A drone's motors must lean 3° sideways on their arms, half of them to the left and half to the right. Design the piece between motor and arm.

Take the motor axis as datum. The arm's top is flat and 10 mm wide, with a 6 mm hole on the axis and screw holes 12.5 mm either side of it along the arm. The motor's foot is a flat disc of 31 mm diameter with M3 threads at the same two places, square to the foot. The motor's 4 mm shaft sticks out 1.8 mm below the foot and must stay above the arm. A clip of 7 mm diameter turns with it, down to 0.65 mm below the foot.

The piece carries 15 N of thrust and 0.25 N m of torque, outdoors. Yearly need: 1,600.

The loads are small, so the shaft sets the thickness. At 2 mm in the middle, the lowest edge of its leaning end stays 0.1 mm above the arm. A thin strip would use that up, so the strip is ordered at no less than 2 mm in the middle. Should the shaft still dip, the arm's 6 mm hole leaves 0.9 mm round it. Over a width of 11 mm, a 3° slope then runs from 1.7 to 2.3 mm.

The slope is the same along the whole length, so the piece is sawn from bevelled aluminium strip, drilled and anodised, with no angled milling on 1,600 pieces. Turned end for end, the same piece leans a motor the other way, so one part serves both hands.

A length of 32 mm supports the 31 mm foot from edge to edge. The middle hole is 8.2 mm, which leaves 0.6 mm round the turning clip. The holes are drilled square to the flat underside, while the screws lean with the motor. Over this thickness they drift by only 0.1 mm, and 3.6 mm holes take that up.

The model, in build123d:

```python
"""Wedge."""

import math
from build123d import *

LEAN = 3
WEDGE_L, WEDGE_W, WEDGE_T, WEDGE_BORE, WEDGE_HOLE = 32, 11, 2, 8.2, 3.6
MOUNT_ALONG = 25
WEDGE_RISE = WEDGE_W / 2 * math.tan(math.radians(LEAN))
WEDGE_SECTION = [(-WEDGE_W / 2, 0), (WEDGE_W / 2, 0), (WEDGE_W / 2, WEDGE_T - WEDGE_RISE), (-WEDGE_W / 2, WEDGE_T + WEDGE_RISE)]
WEDGE_HOLES = ((-MOUNT_ALONG / 2, WEDGE_HOLE), (0, WEDGE_BORE), (MOUNT_ALONG / 2, WEDGE_HOLE))

with BuildPart() as wedge:
    with BuildSketch(Plane.YZ):
        Polygon(*WEDGE_SECTION, align=None)
    extrude(amount=WEDGE_L / 2, both=True)
    for x, d in WEDGE_HOLES:
        with Locations((x, 0)):
            Hole(d / 2)

result = wedge.part
```
